The removable side of a drone's camera ball closes it against light rain and carries both cameras, 16 g and 22 g, so that they come out with it for service. With the ball's centre as origin, the other half ends in a seam at x = -13 and has holes for 2.2 mm thread-forming screws 28 mm from the x axis at 30°, 130° and 270°; the cameras' side faces lie at x = -12.5, centred at (y, z) = (-4, 6) and (0, -14), each with two M2 threads 4.5 mm deep, 5 mm either side of centre along y. The ball turns inside an arm of 35.8 mm inner radius. A drum rings the ball from 16 mm above its centre upward, with a mouth of 35.5 mm radius, so arm and ball are lowered out of it before the cap comes off. One per aircraft makes 150 a year.

Nothing may stand proud of the turning ball, so the cap continues it as a sphere of 35 mm radius with a 1.7 mm wall, 0.8 mm inside the arm. All seven screws go in from outside, with their heads sunk in 4.6 mm wells.

Four pillars of 7 mm diameter run from the skin to the cameras' faces. They end 0.5 mm beyond the seam, so the cameras seat on them and not on the rim. Each well leaves 2.5 mm under the screw's head, and an M2 x 6 screw then has 3.5 mm of thread in the camera.

Three bosses on the seam meet those of the other half and are joined to the wall. Their holes are 2.6 mm, 0.4 mm over the 2.2 mm screws: sintered holes tend to come out small, and at 2.4 mm, only 0.2 mm over, the screws might bite in the cap and hold the seam open. The seam is a plain butt joint, which by itself would let rain in, as would the screw holes: a 1 mm bead of non-hardening sealant goes round the rim, and a smear under all seven heads, whenever they are fitted. What squeezes out is wiped off, so that none stands proud of the ball. The cameras are light, so PA12 is strong enough. Sintering grows pillars, bosses and thin skin together, and paint finishes the outside.

CAD program (CadQuery, mm):

```python
"""Camera cap."""

import math
import cadquery as cq

CLEAR = {2: 2.4, 2.2: 2.6, 2.5: 2.9, 3: 3.4, 4: 4.3, 5: 5.5}
BOSS_R = 3
BALL_R, BALL_WALL, BALL_SPLIT = 35, 1.7, -13
BALL_SCREW_R = 28
BALL_SCREWS = (30, 130, 270)
CAMERA_X, CAMERA_W, CAMERA_SCREW_Y = -3, 19, 5
CAMERAS = ((-4, 6), (0, -14))  # day and thermal: y and z of the module


def polar(r, angle):
    return r * math.cos(math.radians(angle)), r * math.sin(math.radians(angle))


def ball(inset):
    """The ball, smaller by the inset."""
    return cq.Workplane("XY").sphere(BALL_R - inset).rotate((0, 0, 0), (0, 1, 0), 90)


def across(x):
    return cq.Workplane("YZ", origin=(x, 0, 0))


def ball_boss(angle):
    """On the seam, joined to the wall."""
    width = 2 * BOSS_R + 1
    return (
        across(BALL_SPLIT)
        .center(*polar(BALL_R, angle))
        .slot2D(2 * (BALL_R - BALL_SCREW_R) + width, width, angle)
        .extrude(-BALL_R / 2)
    )


ball_screws = [polar(BALL_SCREW_R, angle) for angle in BALL_SCREWS]
camera_screws = [(y + side * CAMERA_SCREW_Y, z) for y, z in CAMERAS for side in (1, -1)]

pad = CAMERA_X - CAMERA_W / 2
cap = ball(0).cut(ball(BALL_WALL))
for angle in BALL_SCREWS:
    cap = cap.union(ball_boss(angle))
# this rim and all seven screw heads are set in sealant
cap = cap.cut(across(BALL_SPLIT).rect(3 * BALL_R, 3 * BALL_R).extrude(2 * BALL_R))
cap = cap.union(across(pad).pushPoints(camera_screws).circle(BOSS_R + 0.5).extrude(-BALL_R))
cap = cap.intersect(ball(0))
for x, places, d in ((BALL_SPLIT - 2.5, ball_screws, 2.2), (pad - 2.5, camera_screws, 2)):
    cap = cap.cut(across(x).pushPoints(places).circle(CLEAR[d] / 2).extrude(3))
    cap = cap.cut(across(x).pushPoints(places).circle(2.3).extrude(-BALL_R))

result = cap
```
